Inside a robot's wrist a shaft ends in a bevel gear, and it needs a bearing carrier that can be built up on a bench and slid in from behind. Distances run backward from the wrist's centre.

The shaft's two ball bearings, 30 x 55 x 13, lie at 56 to 69 and 109 to 122. The iron wrist body has a face at 213 with a bore of 96, 16 deep, and six M6 threads on a circle of 112. Further in, the passage narrows to 80 across from 108 onward. Behind the face there is room 150 across. Nothing may stand ahead of 56.

The gear loads the shaft with 1.5 kN sideways and 0.4 kN backward, acting 31 from the centre. A second gear, on a shaft inside this one, adds 2.2 kN sideways and 0.5 kN backward, 17 from the centre. The outer shaft turns at up to 2350 rpm in grease, and the carrier warms by some 30 °C. Every kilogram here loads the arm's elbow. 300 a year.

Mass counts this far out and the loads are moderate, so I turn the carrier from 6061-T6.

It is a stepped tube 167 mm long. A flange of 126 x 10 takes six M6 screws, and a spigot of 95.96 centres it in the body. From there a tube of 72 reaches forward and passes the 80 mm passage with 4 mm all round.

Both bearings sit in seats of 54.99, with a bore of 50 between them. Its two shoulders locate the rings, and the front one takes the gears' thrust. At worst the front bearing carries (1.5 x 84.5 + 2.2 x 98.5) / 53 = 6.5 kN, with 8.5 mm of wall round it.

Warm aluminium grows away from the steel rings: 55 x 12 x 10⁻⁶ x 30 = 0.02 mm, more than the press of 0.01. The outer rings are therefore bonded in.

The part in CadQuery (millimetres):

```python
"""Neck cartridge. The wrist's centre is its origin and Z points forward along its axis, so distances backward are negative."""

import cadquery as cq

SLIP = 0.04  # off the diameter of a spigot, whose seat is H7
SNUG = 0.01  # on the diameter of a ball bearing's turned seat
EDGE = 0.5  # chamfer on every outer corner

FOREARM_LENGTH = 1202
PILOT = 4  # depth of the recess that centres a link on a reducer's output
COLLAR_END = 985
WRIST_REAR = COLLAR_END - FOREARM_LENGTH

SHIM = 1  # DIN 988 rings behind each mitre gear, picked in steps of 0.05 until contact and backlash are right
LARGE_MITRE_SEAT = 55 + SHIM  # from its apex to the face that its shims lie on
NECK_SEAT, NECK_BEARINGS_AT = WRIST_REAR + PILOT, (-LARGE_MITRE_SEAT - 13, -122)

start, end = NECK_SEAT - 10, -LARGE_MITRE_SEAT
flange, spigot, barrel = 126 / 2, (96 - SLIP) / 2, 72 / 2
spigot_end = NECK_SEAT + 14
relief, seat, shoulder = 62 / 2, (55 - SNUG) / 2, 50 / 2
rear_seat, rear_shoulder = NECK_BEARINGS_AT[1] - 2, NECK_BEARINGS_AT[1] + 13
front_shoulder = NECK_BEARINGS_AT[0]

# (radius, z) along the outside and back through the bore
outside = [
    (flange - EDGE, start),
    (flange, start + EDGE),
    (flange, NECK_SEAT - EDGE),
    (flange - EDGE, NECK_SEAT),
    (spigot, NECK_SEAT),
    (spigot, spigot_end - EDGE),
    (spigot - EDGE, spigot_end),
    (barrel, spigot_end),
    (barrel, end - EDGE),
    (barrel - EDGE, end),
]
bore = [
    (seat + EDGE, end),
    (seat, end - EDGE),
    (seat, front_shoulder),
    (shoulder + EDGE, front_shoulder),
    (shoulder, front_shoulder - EDGE),
    (shoulder, rear_shoulder + EDGE),
    (shoulder + EDGE, rear_shoulder),
    (seat, rear_shoulder),
    (seat, rear_seat + EDGE),
    (seat + EDGE, rear_seat),
    (relief, rear_seat),
    (relief, start + EDGE),
    (relief + EDGE, start),
]

cartridge = cq.Workplane("XZ").polyline(outside + bore).close().revolve(360, (0, 0), (0, 1))

# clearance holes for the M6 neck bolts
bolt_holes = (
    cq.Workplane("XY", origin=(0, 0, start - 0.5))
    .polarArray(56, 0, 360, 6)
    .circle(6.6 / 2)
    .extrude(10 + 2 * 0.5)
)

result = cartridge.cut(bolt_holes)
```
